- A lever in the linkage of a hand-operated vacuum gate valve. Two work side by side and swing 70° together.
- Three pins of 4.95 mm pass through both, in one line: the fixed pivot at 0, the drive's push at 20 mm, and the link to the gate's carriage at 65.5 mm.
- The parts between the two levers are 3 mm thick. The pins leave 11.6 mm between head and clip.
- Room: the case's side is 5.2 mm from the pivot's axis. When the valve is open, the levers lie along the bonnet, whose face is 6.5 mm from the pivot's axis and 7.1 mm from the far pin's.
- Load with 2 N m on the knob and the gate blocked near its open end: on each lever's far pin, 225 N across the lever and 370 N along it, away from the pivot; the middle pin pulls another 330 N the same way.
- Dry, at 1e-10 mbar, with bakeout at 200 °C.
- 1,000 are needed a year.

A flat lever needs only an outline and three true holes. It is laser cut from 4 mm 304, and the eyes are reamed to 5 mm.

- **Thickness:** with 3 mm parts between them, two 4 mm levers take up 11 mm of the 11.6 mm on the pins. The rest is running play.
- **Width:** the far pin's load bends the lever most at the middle hole, 45.5 mm away. There it is 12 mm wide, and sees 225 x 45.5/89 + 700/28 = 140 MPa. At 9 mm it would see about 270 MPa, past the yield of annealed 304.
- **Limit:** 12 mm still clears the bonnet by about 0.6 mm when the valve is open, so the lever cannot grow much there.
- **Ends:** it tapers to 9 mm round ends, where there is little bending. At the pivot, the 4.5 mm radius clears the case's side by 0.7 mm.
- **Holes:** all go right through, so they trap no gas.

The part in CadQuery (millimetres):

```python
"""Upper link."""

import cadquery as cq

LINK_PIN = 5
EYE = 9
UPPER_T = 4
UPPER_W = 12
UPPER_L = 65.5
ARM_L = 20

edge = [(UPPER_L, EYE / 2), (ARM_L + EYE, UPPER_W / 2), (ARM_L - EYE / 2, UPPER_W / 2), (0, EYE / 2)]
bar = (
    cq.Workplane("XY")
    .polyline(edge)
    .threePointArc((-EYE / 2, 0), (0, -EYE / 2))
    .polyline([(x, -y) for x, y in edge[::-1]])
    .threePointArc((UPPER_L + EYE / 2, 0), (UPPER_L, EYE / 2))
    .close()
    .pushPoints([(0, 0), (ARM_L, 0), (UPPER_L, 0)])
    .circle(LINK_PIN / 2)
    .extrude(UPPER_T / 2, both=True)
)

result = bar
```
